- Job: take the drive from a small pinion low in a servo's gear room and carry it up to a pinion on top of a fixed hood.
- Heights from the case's joint face. The hood is 5.2 mm across, on this wheel's axis, and ends at 3.75 mm.
- Driving pinion: 11 teeth, module 0.3, 20°, shift 0.55, at 7.65 mm centres, teeth from 1.05 to 2.5 mm. Ratio 3.64:1.
- Upper pinion: 10 teeth, module 0.4, shift 0.65. Its toothed end, turned to 4.5 mm, stands on the hood and is 0.9 mm long.
- Neighbours in plan: a wheel below, top at 1.05 mm; a 5.22 mm pinion at 7.65 mm centres above, from 2.8 mm.
- Float 0.1 mm; 0.2 N·m at stall, 1,630 rpm, greased.
- 12,000 a year.

The teeth have to run low, between 1.05 and 2.8 mm, while the pinion sits above the hood. A flat wheel cannot join the two, so this one is a bell. A toothed rim 1.15 mm thick stands at 1.3 mm, and a 7.2 mm sleeve rises from it over the hood to a 0.9 mm crown.

The inside is 5.6 mm, which clears the hood by 0.2 mm all round and leaves a 0.8 mm wall. The crown's hole is broached to the pinion's tooth form, so the 0.2 N·m passes through teeth and not through friction.

Forty teeth give the ratio, and a shift of −0.65 leaves about 0.02 mm of play. The sleeve is well inside the 10.86 mm tooth root, so the hob runs past it. I turn the bell from 16MnCr5, then broach, hob and case harden it.

CAD program (build123d, mm):

```python
"""Second wheel. A bell that covers the hood and rests on it. Z = 0 is the underside of its toothed rim, 1.3 mm above the case's joint face."""

import math
from functools import cache
from typing import NamedTuple
from build123d import *

class Gear(NamedTuple):
    """Involute teeth, one of them on +X; the tips are turned down by topping x module."""
    module: float
    teeth: int
    shift: float
    topping: float = 0
    pressure_angle: float = 20

    @property
    def pitch_d(self):
        return self.module * self.teeth

    @property
    def tip_d(self):
        return self.module * (self.teeth + 2 + 2 * self.shift - 2 * self.topping)

    @property
    def root_d(self):
        return self.module * (self.teeth - 2.5 + 2 * self.shift)


EDGE_BREAK = 0.2
WHEEL_2 = Gear(0.3, 40, -0.65)
PINION_2 = Gear(0.4, 10, 0.65, 0.12)
WHEEL_2_FACE = 1.15
STUB_PRESS = 0.02  # a pinion's teeth run on, turned down, into its wheel's toothed hole
STUB_2_D = 4.5
STUB_2_L = 0.9
WHEEL_2_PILOT_D = 3.65
CUP_D, BELL_D = 5.6, 7.2  # inside and outside of the sleeve that goes over the hood
WHEEL_2_Z = 1.3
HOOD_TOP = 3.75
CUP_2 = HOOD_TOP - WHEEL_2_Z
UP = (Align.CENTER, Align.CENTER, Align.MIN)


def polar(radius, angle, x=0):
    return x + radius * math.cos(math.radians(angle)), radius * math.sin(math.radians(angle))


@cache
def tooth_gaps(gear):
    """All the gaps between a gear's teeth: two involute flanks and a round root each."""
    angle = math.radians(gear.pressure_angle)
    base, root, tip = gear.pitch_d / 2 * math.cos(angle), gear.root_d / 2, gear.tip_d / 2 + 0.02
    thickness = gear.module * (math.pi / 2 + 2 * gear.shift * math.tan(angle))

    def flank(radius, side):
        roll = math.acos(min(base / radius, 1))
        half_tooth = thickness / gear.pitch_d + math.tan(angle) - angle - math.tan(roll) + roll
        return polar(radius, side * math.degrees(math.pi / gear.teeth - half_tooth))

    foot = root + gear.module / 4
    start = max(foot, base)
    with BuildSketch() as gap:
        with BuildLine():
            for side in (1, -1):
                Spline([flank(start + (tip - start) * (k / 5) ** 1.5, side) for k in range(6)])
                Line(flank(tip, side), (tip + gear.module, 0))
                if start > foot:
                    Line(flank(foot, side), flank(start, side))
            ThreePointArc(flank(foot, 1), (root, 0), flank(foot, -1))
        make_face()
    with BuildSketch() as gaps:
        with PolarLocations(0, gear.teeth, start_angle=180 / gear.teeth):
            add(gap.sketch)
    return gaps.sketch


def toothed_hole(pinion, stub_d, pilot_d):
    """The broached hole in a wheel that takes its pinion's stub."""
    with BuildSketch() as hole:
        Circle((stub_d - STUB_PRESS) / 2)
        add(tooth_gaps(pinion), mode=Mode.SUBTRACT)
        Circle(pilot_d / 2)
    return hole.sketch


def edges_at(part, z):
    return part.edges().filter_by_position(Axis.Z, z - 0.001, z + 0.001)


def circles(part, d, z):
    return edges_at(part, z).filter_by(GeomType.CIRCLE).filter_by(lambda edge: abs(2 * edge.radius - d) < 0.001)


HOLE_2 = (PINION_2, STUB_2_D, WHEEL_2_PILOT_D)
gear = WHEEL_2
face = WHEEL_2_FACE
cup = CUP_2
hub_l = STUB_2_L
hole = HOLE_2

with BuildPart() as wheel:
    Cylinder(gear.tip_d / 2, face, align=UP)
    if cup > face:
        Cylinder(BELL_D / 2, cup + hub_l, align=UP)
        chamfer(circles(wheel, BELL_D, cup + hub_l), EDGE_BREAK)
    Cylinder(CUP_D / 2, cup, align=UP, mode=Mode.SUBTRACT)
    extrude(tooth_gaps(gear), face, mode=Mode.SUBTRACT)
    extrude(toothed_hole(*hole), cup + hub_l, mode=Mode.SUBTRACT)

result = wheel.part
```
